This lever holds a pole's latch and lets it go on overload or short circuit, taking the next pole with it.

Datum, mm: its 2 mm pivot pin, X along the pole, Y away from the rail, Z from the pole's middle; contacts open. It rides on a carrier that turns 27 degrees anticlockwise to close.

- **Latch:** presses towards the pivot at radius 7.28, 41 degrees, Z -4 to -1, with an estimated 6 N. It must escape after 7 degrees clockwise.
- **Spring:** 2.2 diameter, at Z -2.5, from (5.3, -2.2) up to Y 1.8. It turns the lever anticlockwise with 0.24 N, 0.37 N at release, against a stop on the carrier at X 3.3 to 7.4, Y -3.63.
- **Coupler:** a 2 mm rod, 12.6 long, at radius 7.4, -49 degrees, joins the levers of two poles 18 apart. Side walls at Z ±7.5; a boss round the pivot pin reaches in to Z -6.
- **Releases:** with the contacts closed, a 2.2 mm push rod at (8.3, -11.5, 0) and a hook at X 8.3, Y -11, Z below -1.8 move towards -X. The rod gives about 1.8 N at 100 A.
- **Contact arm:** 1.5 thick, centred on Z 0; to be struck after release.

600,000 a year.

A weak push has to free a loaded latch, so the catch is an arc of 7.28 mm radius about the lever's own pivot. The latch's 6 N then points through the pin and can't turn the lever. What mainly resists is friction: at a coefficient of 0.2, 6 x 0.2 x 7.28 / 11.5 = 0.8 N at the push rod for each of the two coupled levers. Friction on the pin adds 6 x 0.2 x 1 / 11.5 = 0.1 N to each, and the spring 0.37 x 5.3 / 11.5 = 0.17 N, so the two levers take about 2.1 N. The rod's 1.8 N falls short of that: at this friction the breaker needs more than 100 A to trip, so the trip current is to be tested. The arc ends at 48 degrees, 7 degrees past the latch.

The lever links two live poles, so it is injection moulded in PBT-GF30 V0. The main plate is 3 mm thick, and a hub lengthens the 2.2 mm bore to 4.8 mm to keep it square on the pin.

One paddle serves both releases. It spans Z -4 to 1.4, which covers hook, rod and contact arm, and waits about 0.5 mm from the rod when the carrier has turned its full 27 degrees. Its other face strikes the arm.

A blind 2.15 mm socket on each side takes the coupler, so the same lever fits either pole, and 5 mm of solid plastic parts the sockets. A 1.5 mm spigot centres the spring.

The part in OpenSCAD (millimetres):

```openscad
// Trip lever.

$fn = 96;

DRAFT = 0.5;
PIN_D = 2;
PLAY = 0.2;
LEVER_Z = [-4, -1];
HUB_Z = 5.8;
LEVER_MID = (LEVER_Z[0] + LEVER_Z[1]) / 2;
CATCH_R = 7.28;
CATCH_ANGLE = 48;
COUPLER_R = 7.4;
COUPLER_ANGLE = -49;
COUPLER_D = 2;
COUPLER_BOSS_R = 1.95;
SOCKET_Z = [-LEVER_MID, 6.6];
PADDLE = [5.2, -13.3, 6.7, -9.8];
PADDLE_ANGLE = -21.8;
PADDLE_TOP = 1.4;
TRIP_SPRING = [0.2, 2.2, 10, 5.2, 4];
TRIP_SPRING_AT = [5.3, -2.2];

seat = TRIP_SPRING_AT[1] + TRIP_SPRING[4];
eps = 0.01;

module block(x0, y0, x1, y1) {
    translate([x0, y0]) square([x1 - x0, y1 - y0]);
}

module lever_outline() {
    intersection() {
        offset(r = -0.5) offset(delta = 0.5)
            polygon([
                [0, 0], [2, -0.6], [3.6, seat], [9, seat],
                10 * [cos(CATCH_ANGLE), sin(CATCH_ANGLE)]
            ]);
        circle(CATCH_R);  // the catch is concentric, so the latch cannot push it aside
    }
    rotate(COUPLER_ANGLE) block(0, -1.6, COUPLER_R, -0.2);
    rotate(PADDLE_ANGLE)
        polygon([
            [PADDLE[0], PADDLE[1]], [PADDLE[2], PADDLE[1]], [PADDLE[2], -3],
            [3.6, -2.6], [PADDLE[0], PADDLE[3] + 1]
        ]);
}

module at_coupler() {
    rotate(COUPLER_ANGLE) translate([COUPLER_R, 0, 0]) children();
}

// widest at the middle of the lever, narrowing by DRAFT both ways
module coupler_boss() {
    z = SOCKET_Z[1];
    rotate_extrude()
        polygon([
            [0, -z],
            [COUPLER_BOSS_R - (z + LEVER_MID) * tan(DRAFT), -z],
            [COUPLER_BOSS_R, LEVER_MID],
            [COUPLER_BOSS_R - (z - LEVER_MID) * tan(DRAFT), z],
            [0, z]
        ]);
}

module paddle() {
    size = [PADDLE[2] - PADDLE[0], PADDLE[3] - PADDLE[1]];
    height = PADDLE_TOP - LEVER_Z[1];
    inset = height * tan(DRAFT);
    rotate(PADDLE_ANGLE)
        translate([(PADDLE[0] + PADDLE[2]) / 2, (PADDLE[1] + PADDLE[3]) / 2, LEVER_Z[1]])
            linear_extrude(height, scale = [1 - 2 * inset / size[0], 1 - 2 * inset / size[1]])
                square(size, center = true);
}

module lever() {
    difference() {
        union() {
            translate([0, 0, LEVER_Z[0]])
                linear_extrude(LEVER_Z[1] - LEVER_Z[0]) lever_outline();
            translate([0, 0, -HUB_Z]) cylinder(h = HUB_Z + LEVER_Z[1], r = 2.3);
            at_coupler() coupler_boss();
            paddle();  // struck by the push rod; it then strikes the contact arm

            // the spring's spigot
            translate([TRIP_SPRING_AT[0], seat + eps, LEVER_MID])
                rotate([90, 0, 0]) cylinder(h = 1 + eps, r = 0.75);
        }

        translate([0, 0, -HUB_Z - eps]) cylinder(h = HUB_Z + eps, d = PIN_D + PLAY);

        // a blind socket each side, for the coupler or an auxiliary
        at_coupler()
            for (side = [0, 1])
                mirror([0, 0, side])
                    translate([0, 0, SOCKET_Z[0]])
                        cylinder(h = SOCKET_Z[1] - SOCKET_Z[0] + eps, d = COUPLER_D + 0.15);
    }
}

lever();
```
